We need the upper skin of a spraying drone's hub, 100 a year. Measure from the hub's centre.

Six arm roots, 60° apart, lie under it. Each has M5 threads 92 and 152 mm out, 23.5 mm either side of the arm's line. A matching skin lies 50 mm below. An arm's peak lift, 190 N at 1,000 mm, puts about 3.2 kN into this level.

On each arm's line a power plug, 26.4 mm wide, lies 54 to 74 mm out and 21 mm below. Two fingers must slide it 10 mm outward and lift it. Leads come up between the arms through grommets made for a 25 mm hole in 2 mm sheet.

On top go a 52 x 72 mm flight controller in the middle and four boxes between arms, reaching 143 mm out. Three M4 cover posts stand 122 mm out, on alternate arms. The cover leaves 170 mm of radius. Expect damp and spray drift.

This plate is both a structural skin and a tray, so it should be flat, with its openings kept away from the arm screws. I laser-cut it from 2 mm 6061-T6 and anodise it black against the damp.

Twenty-four 5.3 mm holes take the arm screws. On each arm's line a window runs from 49 to 86 mm out and is 40 mm wide. The plug can slide out to 84 mm and still lift through it.

Six 25 mm grommet holes lie between the windows, 78 mm out. A cut across the plate 67 mm out still has about 205 mm of metal: 3,200 N / (205 x 2) = 8 MPa on average.

The edge stands 166 mm out at the arms, past their outer screws. It draws in to 148 mm between them, where the boxes end at 143 mm. Three 4.5 mm holes take the cover's posts.

The model, in FreeCAD:

```python
"""Deck."""

import math
import FreeCAD as App
import Part
from FreeCAD import Vector

ARM_ANGLES = range(0, 360, 60)
M4_CLEAR = 4.5
DECK_T = 2
DECK_R, DECK_CORNER, DECK_WAIST = 166, 33, 148
ROOT_X = 85
ROOT_L = 74
ROOT_SCREW_Y, ROOT_SCREW_EDGE, ROOT_SCREW_HOLE = 23.5, 7, 5.3
CANOPY_POST_X = 122
DECK_HOLE_R = 78
LEAD_HOLE_D = 25
PLUG_WINDOW_X, PLUG_WINDOW_W = (49, 86), 40  # two fingers reach each arm's plug through the deck


def polar(r, degrees):
    return r * math.cos(math.radians(degrees)), r * math.sin(math.radians(degrees))


def spun(point, degrees):
    p = App.Rotation(Vector(0, 0, 1), degrees).multVec(Vector(*point, 0))
    return p.x, p.y


def about(size):
    return -size / 2, size / 2


def outline(points, corner):
    """A polygon face with every corner rounded."""
    points = [Vector(x, y, 0) for x, y in points]
    arcs = []
    for i, p in enumerate(points):
        u = (points[i - 1] - p).normalize()
        v = (points[(i + 1) % len(points)] - p).normalize()
        half = u.getAngle(v) / 2
        setback = corner / math.tan(half)
        middle = p + (u + v).normalize() * (corner / math.sin(half) - corner)
        arcs.append((p + u * setback, middle, p + v * setback))
    edges = []
    for i, (start, middle, end) in enumerate(arcs):
        edges.append(Part.Arc(start, middle, end).toShape())
        edges.append(Part.LineSegment(end, arcs[(i + 1) % len(arcs)][0]).toShape())
    return Part.Face(Part.Wire(edges))


def plate(shape, thickness, holes, windows=()):
    """A flat piece; holes are (x, y, diameter)."""
    cutters = [Part.makeCylinder(d / 2, thickness, Vector(x, y, 0)) for x, y, d in holes]
    cutters += [window.extrude(Vector(0, 0, thickness)) for window in windows]
    return shape.extrude(Vector(0, 0, thickness)).cut(cutters)


def oblong(xs, ys, corner):
    return outline([(xs[0], ys[0]), (xs[1], ys[0]), (xs[1], ys[1]), (xs[0], ys[1])], corner=corner)


def six_times(*points):
    return [spun(p, a) for a in ARM_ANGLES for p in points]


ROOT_SCREWS = [(x, y) for x in (ROOT_X + ROOT_SCREW_EDGE, ROOT_X + ROOT_L - ROOT_SCREW_EDGE) for y in (-ROOT_SCREW_Y, ROOT_SCREW_Y)]
ROOT_HOLES = [(*p, ROOT_SCREW_HOLE) for p in six_times(*ROOT_SCREWS)]
DECK_HOLES = [polar(DECK_HOLE_R, a + 30) for a in ARM_ANGLES]
CANOPY_POSTS = [polar(CANOPY_POST_X, a) for a in ARM_ANGLES[::2]]

holes = ROOT_HOLES + [(*p, M4_CLEAR) for p in CANOPY_POSTS] + [(*p, LEAD_HOLE_D) for p in DECK_HOLES]
windows = [oblong(PLUG_WINDOW_X, about(PLUG_WINDOW_W), 10).rotated(Vector(0, 0, 0), Vector(0, 0, 1), a) for a in ARM_ANGLES]

result = plate(outline(six_times((DECK_R, -DECK_CORNER), (DECK_R, DECK_CORNER), polar(DECK_WAIST, 30)), corner=8), DECK_T, holes, windows)
Part.show(result)
```
